A welding robot carries its wire spool beside its turning waist, and this bracket holds it there.

Datum: the centre of a round pad on the turret, 88 mm across, facing up, with four M8 threads on a 44 mm square. The spool's spindle is level and points to the robot's left. Its axis lies 224 mm behind the pad's centre and 206 mm above the pad. Its seat faces left, 180 mm left of the pad's centre, and it is held by an M12 stud with 27 mm of length for bracket and lock nut. A motor 130 mm square stands with its middle 135 mm behind and 91 mm to the right of the pad's centre; keep clear of it.

A full spool with its holder and dust cover weighs 17.5 kg, centred about 71 mm beyond the seat. The waist reaches 163°/s in 0.2 s, which adds about 0.7 g sideways. People lean on it when changing wire. 400 a year.

The load hangs far from its pad in two directions, so the bracket is an arm that both bends and twists. One plate with a single square bend does it: a flat leg reaches from the pad, and an upright takes the spindle. Laser cutting and one fold suit 400 a year, with no weld at the corner.

The plate is 10 mm mild steel. The highest stress is where the arm leaves the pad: 172 N × 278 mm over about 80 × 10² / 6 mm³ gives 36 MPa at rest. Doubled for hard stops it is still under a third of the steel's 235 MPa, and the rest is for people leaning on it.

The foot is a full 88 mm round, matching the pad, with four 9 mm holes. The leg runs straight from it to the bend, and so passes the motor. It is never narrower than 68 mm. The upright is 90 mm wide with a round top and a 13.5 mm hole for the stud. The bend's inner radius is 10 mm, equal to the thickness. Edges are broken by 0.3 mm for hands, and the piece is powder coated.

CAD program (build123d, mm):

```python
"""Spool bracket. x points forward, y to the robot's left and z up.
The origin is on the flat leg's underside, below the spindle's axis, where the bend begins; the pad's centre is at (224, -160, 0)."""

import math
from dataclasses import dataclass
from build123d import *

CUT = Mode.SUBTRACT


def up(z, x=0, y=0):
    return Plane((x, y, z), (1, 0, 0), (0, 0, 1))


def right(y, x=0, z=0):
    return Plane((x, y, z), (1, 0, 0), (0, -1, 0))


def tangents(pegs):
    """The straights of a cord laid anticlockwise round pegs (u, v, radius); a negative radius is a hollow."""
    runs = []
    for (u0, v0, r0), (u1, v1, r1) in zip(pegs, pegs[1:] + pegs[:1]):
        way = math.atan2(v1 - v0, u1 - u0) - math.acos((r0 - r1) / math.hypot(u1 - u0, v1 - v0))
        runs.append(((u0 + r0 * math.cos(way), v0 + r0 * math.sin(way)), (u1 + r1 * math.cos(way), v1 + r1 * math.sin(way))))
    return runs


def outline(pegs, at=Plane.XY):
    """That cord as a closed wire of straights and arcs."""
    runs, edges = tangents(pegs), []
    for (a, b), (c, _), peg in zip(runs, runs[1:] + runs[:1], pegs[1:] + pegs[:1]):
        edges.append(Edge.make_line(a, b))
        if peg[2]:
            edges.append(Edge.make_tangent_arc(b, Vector(b) - Vector(a), c))
    return Wire(edges).transform_shape(at.reverse_transform)


def grid(u, v, at=(0, 0)):
    return [(at[0] + a * u / 2, at[1] + b * v / 2) for a, b in ((-1, -1), (1, -1), (1, 1), (-1, 1))]


def corners(*points):
    """Pegs from anticlockwise corners (u, v) or (u, v, rounding)."""
    pegs = []
    for a, b, c in zip(points[-1:] + points[:-1], points, points[1:] + points[:1]):
        p, q, r = (Vector(a[:2]) - Vector(b[:2])).normalized(), (Vector(c[:2]) - Vector(b[:2])).normalized(), b[2] if len(b) > 2 else 0
        centre = Vector(b[:2]) + (p + q) * (r / abs(p.cross(q).Z) if r else 0)
        pegs.append((centre.X, centre.Y, math.copysign(r, q.cross(p).Z)))
    return pegs


def slab(pegs, at, height, mode=Mode.ADD):
    """An outline drawn on a plane and extruded."""
    extrude(Face(outline(pegs, at)), amount=height, dir=at.z_dir, mode=mode)


def rod(at, diameter, start, end, mode=Mode.ADD):
    add(Solid.make_cylinder(diameter / 2, end - start, at.offset(start)), mode=mode)


def on(at, point):
    """The plane moved to one of its points."""
    return Plane(at.from_local_coords((*point, 0)), at.x_dir, at.z_dir)


CLEARANCE = {3: 3.4, 4: 4.5, 5: 5.5, 6: 6.6, 8: 9, 10: 11, 12: 13.5}
BRUSHED_EDGE = 0.3


def machine(features):
    add([solid for feature in features for solid in feature.cutters()], mode=CUT)


SPOOL_PAD, SPOOL_PAD_R, PAD_Z = (74, 178), 44, 272
BRACKET_T = 10


@dataclass
class Plate:
    """A laser-cut flat on z = 0: its outline, round holes (u, v, diameter), slots (u, v, width, travel) and what is drilled after."""
    t: float
    pegs: list
    holes: list = ()
    slots: list = ()
    drilled: list = ()

    @property
    def slot_pegs(self):
        return [[(u - travel / 2, v, width / 2), (u + travel / 2, v, width / 2)] for u, v, width, travel in self.slots]

    def extrude(self, at=Plane.XY):
        slab(self.pegs, at, self.t)
        for u, v, d in self.holes:
            rod(on(at, (u, v)), d, 0, self.t, CUT)
        for pegs in self.slot_pegs:
            slab(pegs, at, self.t, CUT)
        machine(self.drilled)


def sized(points, d, *more):
    return [(u, v, d, *more) for u, v in points]


@dataclass
class Bracket:
    """A plate with one square bend. Both legs end on v = 0, where the bend begins; the flat leg lies toward -v, and the other, toward +v, is folded up.
    edge: the break on both edges of the outline, brushed onto a blank that is too long to be tumbled."""
    flat: Plate
    upright: Plate
    radius: float
    edge: float = 0

    def fold(self):
        t, (u0, u1) = self.flat.t, sorted(u for u, v, r in self.upright.pegs if v == 0)
        self.flat.extrude()
        revolve(Face(outline(corners((u0, 0), (u1, 0), (u1, t), (u0, t)), right(0))), Axis((0, 0, t + self.radius), (1, 0, 0)), 90)
        self.upright.extrude(self.upright_plane)

    def break_edges(self, part):
        """Chamfers the outline of each side, which runs over both legs and the bend."""
        for inside in (0, self.flat.t):
            flat, upright = [next(face for face in part.faces().filter_by(GeomType.PLANE) if face.is_coplanar(leg.offset(inside))) for leg in (Plane.XY, self.upright_plane)]
            legs = [*flat.outer_wire().edges(), *upright.outer_wire().edges()]
            bend = next(face for face in part.faces().filter_by(GeomType.CYLINDER) if sum(edge in legs for edge in face.edges()) == 2)
            edges = [*legs, *bend.edges()]
            part = chamfer([edge for edge in edges if edges.count(edge) == 1], self.edge)

    @property
    def upright_plane(self):
        return right(self.radius + self.flat.t, 0, self.radius + self.flat.t)


SPOOL_X = -150
SPOOL_Z = 478
BRACKET_Y, BRACKET_HALF, BRACKET_BEND, SPINDLE_STUD = 358, 45, 10, 12
BRACKET_KNEE = BRACKET_T + BRACKET_BEND
BRACKET = up(PAD_Z, SPOOL_X, BRACKET_Y - BRACKET_KNEE)
BRACKET_FOOT = (SPOOL_PAD[0] - SPOOL_X, SPOOL_PAD[1] - BRACKET.origin.Y)
SPINDLE_V = SPOOL_Z - PAD_Z - BRACKET_KNEE
SPOOL_BRACKET = Bracket(
    Plate(BRACKET_T, [(-BRACKET_HALF, 0, 0), (5, -20, 50), (*BRACKET_FOOT, SPOOL_PAD_R), (BRACKET_HALF + 20, -12, -20), (BRACKET_HALF, 0, 0)], sized(grid(44, 44, BRACKET_FOOT), CLEARANCE[8])),
    Plate(BRACKET_T, [(-BRACKET_HALF, 0, 0), (BRACKET_HALF, 0, 0), (0, SPINDLE_V, BRACKET_HALF)], [(0, SPINDLE_V, CLEARANCE[SPINDLE_STUD])]), BRACKET_BEND, BRUSHED_EDGE)


def at(link, plane, turn=0):
    return link * plane.location * Rot(0, 0, turn)


with BuildPart() as bracket:
    SPOOL_BRACKET.fold()
    SPOOL_BRACKET.break_edges(bracket.part)

result = bracket.part
```
